Buyers of a small robot car count wheel turns with a slot-type light sensor that they fit themselves. This part interrupts its beam.

Positions are from a shoulder on the wheel's shaft, outward; mm.
- Shaft end: 5.4 diameter, 3.7 over two flats, 4 long from the shoulder.
- The car's deck passes 11.25 from the shaft's axis and is 3 thick. Nothing may stand out of its far face.
- The deck has a window 20.6 long and 7.6 wide, its middle 2.1 from the shoulder. Side arms there take the sensor.
- The tyre is 67 across, and each pulse may cover 12 mm of travel at most.
- It is pushed on by hand, must stay put, and may get fitted the wrong way round.
- The shaft and this part may each be out by 0.1.
- 40,000 a year.

A turn of the tyre covers 210 mm, so at least 18 slots are needed. I take 20, for 10.5 mm a pulse. Black ABS blocks the light.

The disc is 25 mm across. It enters the deck's window by 1.25 mm and stays 1.75 mm below the far face. The slots are 3.6 x 1.3 mm at a radius of 9.4 mm, which leaves a closed rim outside them.

A hub 0.9 mm high goes on first and meets the shoulder. The middle of the 2.6 mm disc then lies at 2.2, almost central in the window. Fitted the wrong way round, it still clears the window's side by 1.7 mm.

The socket is 3.5 mm deep with a lead-in at each end. It fits loosely on the flats except for four small ribs, 0.1 mm tight, which crush as it goes on. They take up an error of less than 0.1 mm. If the shaft or the socket alone is out by the full 0.1 mm the wrong way, the ribs only touch the flats and the grip is lost; if both are, there is 0.1 mm of play. So the socket must be matched to the first shafts.

CAD program (CadQuery, mm):

```python
"""Encoder disc. z = 0 is its outer face, and z runs toward the shaft's shoulder, which the hub meets at z = 3.5."""

import math

import cadquery as cq

SLIP = 0.1  # locating fits in mouldings
SNUG = 0.04  # on the round faces that centre a push fit; half of it in hard plastics
CRUSH_RIB_D, CRUSH_RIB_PITCH, CRUSH = 0.8, 2, 0.1  # the ribs are so much tight over the shaft's flats
LEAD_IN = 0.3
SHAFT_D = 5.4
SHAFT_FLATS = 3.7
DISC_D, DISC_T, DISC_HUB = 25, 2.6, (7.6, 0.9)
DISC_SLOTS, DISC_SLOT_R, DISC_SLOT = 20, 9.4, (3.6, 1.3)
DISC_L = DISC_T + DISC_HUB[1]


def flatted(diameter, flats, z=0):
    """A circle with two flats, which face y."""
    r, y = diameter / 2, flats / 2
    x = math.sqrt(r**2 - y**2)
    return (
        cq.Workplane("XY", origin=(0, 0, z))
        .moveTo(-x, -y)
        .lineTo(x, -y)
        .threePointArc((r, 0), (x, y))
        .lineTo(-x, y)
        .threePointArc((-r, 0), (-x, -y))
        .close()
    )


def shaft_socket(z, depth):
    """The socket for the double-D shaft, from z upward: a slip fit in which four crush ribs grip the flats, and a narrow land on each round side centres."""
    base = cq.Workplane("XY", origin=(0, 0, z))
    lands = (
        base.rect(SHAFT_D + 1, CRUSH_RIB_D)
        .extrude(depth)
        .cut(base.circle((SHAFT_D - SNUG / 2) / 2).extrude(depth))
    )
    ribs = (
        base.rarray(CRUSH_RIB_PITCH, SHAFT_FLATS - CRUSH + CRUSH_RIB_D, 2, 2)
        .circle(CRUSH_RIB_D / 2)
        .extrude(depth)
    )
    lead_in = flatted(SHAFT_D + LEAD_IN, SHAFT_FLATS + LEAD_IN, z).extrude(2 * LEAD_IN, taper=25)
    return (
        flatted(SHAFT_D + SLIP, SHAFT_FLATS + SLIP, z)
        .extrude(depth)
        .cut(lands)
        .cut(ribs)
        .union(lead_in)
    )


slot = cq.Workplane("XY").rect(*DISC_SLOT).extrude(DISC_T).edges("|Z").fillet(LEAD_IN)
slots = (
    cq.Workplane("XY")
    .polarArray(DISC_SLOT_R, 0, 360, DISC_SLOTS)
    .eachpoint(lambda loc: slot.val().moved(loc))
)
socket = shaft_socket(0, DISC_L / 2)

disc = (
    cq.Workplane("XY")
    .circle(DISC_D / 2)
    .extrude(DISC_T)
    .cut(slots)
    .union(cq.Workplane("XY", origin=(0, 0, DISC_T)).circle(DISC_HUB[0] / 2).extrude(DISC_HUB[1]))
    # a lead-in at each end
    .cut(socket)
    .cut(socket.rotate((0, 0, 0), (1, 0, 0), 180).translate((0, 0, DISC_L)))
)

result = disc
```
